- Clear cap on the outside of each wheel of a toy car. A lamp behind the wheel shines through it, and it should sparkle as it turns.
- Datum: wheel axis, z outward from the middle of the tread.
- Wheel: a cup with a rim at z 15.2, flat out to radius 32.3; its mouth is 23.1 mm in radius inside a 1.2 mm round. A centre column, radius 3.3, ends at z 9.5.
- One M2.5 screw with a 5 mm head, 2.1 high, passes through the cap and the column and holds the whole wheel on.
- The car may fall or slide on its side, so the screw head must not touch the ground.
- Nothing beyond z 20.
- Four a car, 800,000 a year.

The wheel screw clamps the cap, so its force has to go straight into the column. A well in the middle has 1.5 mm of PC between the screw head and the column's end. The head sits at z 11 and ends at 13.1, well below the rim at 17.4.

The cap is moulded in lilac-tinted clear PC, which takes falls on its side. A spigot of 22.9 mm radius centres it in the cup, and its edge rests on the flat rim out to radius 32. Most of the wall is about 1.5 mm.

For the sparkle, 120 small pyramids, 0.35 mm high, stand in four rings on the flat field, each ring turned by half a step. Seventy-two fine flutes run round the rim. All of them face outward and narrow toward their tips, so one half of the mould forms them and the cap draws straight off.

The model, in FreeCAD:

```python
"""Hub lens. Clear cap: a rounded rim with fine flutes, a field of prisms, a dish, and the well for the wheel screw."""

import FreeCAD as App
import Part
from FreeCAD import Vector

THIN = 1.5
FIT = 0.1
AXLE_CLEAR = 2.8
FLANGE_OUT = 15.2
DRUM_R = 24.5
CUP_WALL = 1.4
COLUMN_TOP = 9.5
LENS_R, LENS_TOP, LENS_FIELD, LENS_SEAT = 32, 17.4, 16.4, 11
LENS_FIELD_R, LENS_DISH_R, LENS_WELL_R = 24, 14, 3.2
LENS_STUD_RINGS, LENS_STUDS = (16.3, 18.4, 20.5, 22.6), 30
LENS_FLUTES, FLUTE_RS = 72, (24.8, 27.2)

ORIGIN, AXIS_Z = Vector(0, 0, 0), Vector(0, 0, 1)


def outline(points):
    """A closed wire through the points."""
    corners = [Vector(*p) for p in points]
    return Part.makePolygon(corners + corners[:1])


def arc(*points):
    """An arc through three (radius, height) points."""
    return Part.Arc(*[Vector(r, 0, z) for r, z in points]).toShape()


def lines(*points):
    """Straight edges through (radius, height) points."""
    return Part.makePolygon([Vector(r, 0, z) for r, z in points]).Edges


spigot, dish, under = DRUM_R - CUP_WALL - 2 * FIT, LENS_FIELD - 1.2, LENS_FIELD - THIN
stud = Part.makeLoft([outline([(1.6, 0, 0), (0, 1.3, 0), (-1.6, 0, 0), (0, -1.3, 0)]),
                      outline([(0.32, 0, 0.35), (0, 0.26, 0.35), (-0.32, 0, 0.35), (0, -0.26, 0.35)])], True, True)

# each flute climbs outwards with the rim
flute_low, flute_high = LENS_FIELD + 0.5, LENS_TOP + FIT
flute_end = outline([(FLUTE_RS[0], y, flute_low - drop) for y, drop in ((-0.7, 0.6), (0.7, 0.6), (0.15, 0), (-0.15, 0))])
flute = Part.Face(flute_end).extrude(Vector(FLUTE_RS[1] - FLUTE_RS[0], 0, flute_high - flute_low))

profile = [
    arc((LENS_R, FLANGE_OUT + 0.8), (LENS_R - 3.6, LENS_TOP), (LENS_FIELD_R + 0.5, LENS_FIELD)),
    *lines((LENS_FIELD_R + 0.5, LENS_FIELD), (LENS_DISH_R + 0.4, LENS_FIELD)),
    arc((LENS_DISH_R + 0.4, LENS_FIELD), (LENS_DISH_R - 0.4, LENS_FIELD + 0.5), (LENS_DISH_R - 1.2, LENS_FIELD)),
    arc((LENS_DISH_R - 1.2, LENS_FIELD), (8, dish + 0.35), (LENS_WELL_R + 0.8, dish)),
    *lines((LENS_WELL_R + 0.8, dish), (LENS_WELL_R + 0.1, dish - 0.7), (LENS_WELL_R, LENS_SEAT), (AXLE_CLEAR / 2, LENS_SEAT), (AXLE_CLEAR / 2, COLUMN_TOP),
           (LENS_WELL_R + THIN - 0.1, COLUMN_TOP), (LENS_WELL_R + THIN, dish - THIN), (LENS_DISH_R - 0.4, under), (spigot - 1.3, under),
           (spigot - 1.2, FLANGE_OUT - 2), (spigot - 0.3, FLANGE_OUT - 2), (spigot, FLANGE_OUT - 1.6), (spigot, FLANGE_OUT), (LENS_R, FLANGE_OUT), (LENS_R, FLANGE_OUT + 0.8)),
]
lens = Part.Face(Part.Wire(profile)).revolve(ORIGIN, AXIS_Z, 360)

details = []
for k, radius in enumerate(LENS_STUD_RINGS):
    placed = stud.translated(Vector(radius, 0, LENS_FIELD))
    for i in range(LENS_STUDS):
        details.append(placed.rotated(ORIGIN, AXIS_Z, (k * 180 + i * 360) / LENS_STUDS))
for i in range(LENS_FLUTES):
    details.append(flute.rotated(ORIGIN, AXIS_Z, (180 + i * 360) / LENS_FLUTES))

result = lens.multiFuse(details).removeSplitter()
Part.show(result)
```
